- Two small air pumps sit in a box worn on the back. This part holds each motor and keeps its shaking from the box.
- The motor is a cylinder, 37 mm in diameter. A pump weighs 380 g.
- The motor lies in a round seat made of two halves that screw together until they meet. The seat has a groove 40.4 mm in diameter and 26 mm wide, centred on the motor's axis.
- Outside the groove the seat clears the motor by only 0.5 mm all round, and they must not touch.
- Two of these parts share each groove, one at each end.
- The motor has a pump head at one end and wires at the other, so fitting from the side is welcome.
- Warm, dry air inside the box.
- 40 a year.

Motor and groove leave a gap of (40.4 − 37) / 2 = 1.7 mm. Soft sheet rubber 2 mm thick is squeezed by 0.3 mm there, or 15%. This grips the motor, and the halves of the seat set the squeeze, not the fitter.

The sleeves alone don't keep all the shaking from the box. The pump's 3.7 N rest on about 2 × 8 × 37 = 590 mm² of rubber, or 0.006 MPa. At a modulus of 1.5 MPa it sinks by only 0.007 mm, so it swings on its sleeves at 190 Hz or more. Only shaking above about 270 Hz is lessened: the buzz, but not the beat of a motor that turns some 50 times a second. Softer sleeves can't keep that out in this seat: to let through even a third of the beat they would sink by 0.4 mm (25 Hz), and leave the motor 0.1 mm before it touches at the wearer's first step.

Before the box is made, its designer is therefore asked to part the seat's lower half from the box's floor, and to stand the seat on rubber mounts that give about 1 mm under the pumps' weight (16 Hz), in every direction across the motors. That is 3.7 N/mm for each pump, and lets through 1 / ((50 / 16)² − 1), or a ninth, of the beat. The seat holds the motors by their middle, and the pump heads hang out at one end, so the mounts must stand on both sides of the pumps' centre of gravity, or the heads dip. Pumps and seat then need 2 mm of room all round, for this 1 mm and a jolt of 1 g; the pump heads have only 1 mm above the floor now. Until the seat stands so, the beat reaches the box. The sleeves suit both seats: they hold the motors and lessen the buzz.

Rubber keeps its volume, so it needs somewhere to go. A single sleeve that filled the 26 mm groove would have no room to spread, and would hold the halves apart. Each strip is therefore only 8 mm wide. Squeezed, it grows to about 9.4 mm, and two of them take 19 mm of the groove. Set at the groove's ends, they also keep the motor from tilting into the 0.5 mm gap.

Each is a plain strip about 122 mm long, cut from sheet and wrapped round the motor with its ends butted. A moulded ring would need a tool and would have to pass over the motor's end.

The part in CadQuery (millimetres):

```python
"""Pump sleeve."""

import cadquery as cq

BUTT = 0.1
MOTOR_D = 37
SLEEVE_L = 8
SLEEVE_T = 2
SLEEVE_SQUEEZE = 0.3

bore = MOTOR_D / 2 - SLEEVE_SQUEEZE / 2

cloth = (
    cq.Workplane("XY")
    .circle(bore + SLEEVE_T)
    .circle(bore)
    .extrude(SLEEVE_L / 2, both=True)
)
opening = cq.Workplane("XY").box(10, BUTT, 1000).translate((-(bore + SLEEVE_T / 2), 0, 0))

result = cloth.cut(opening)
```
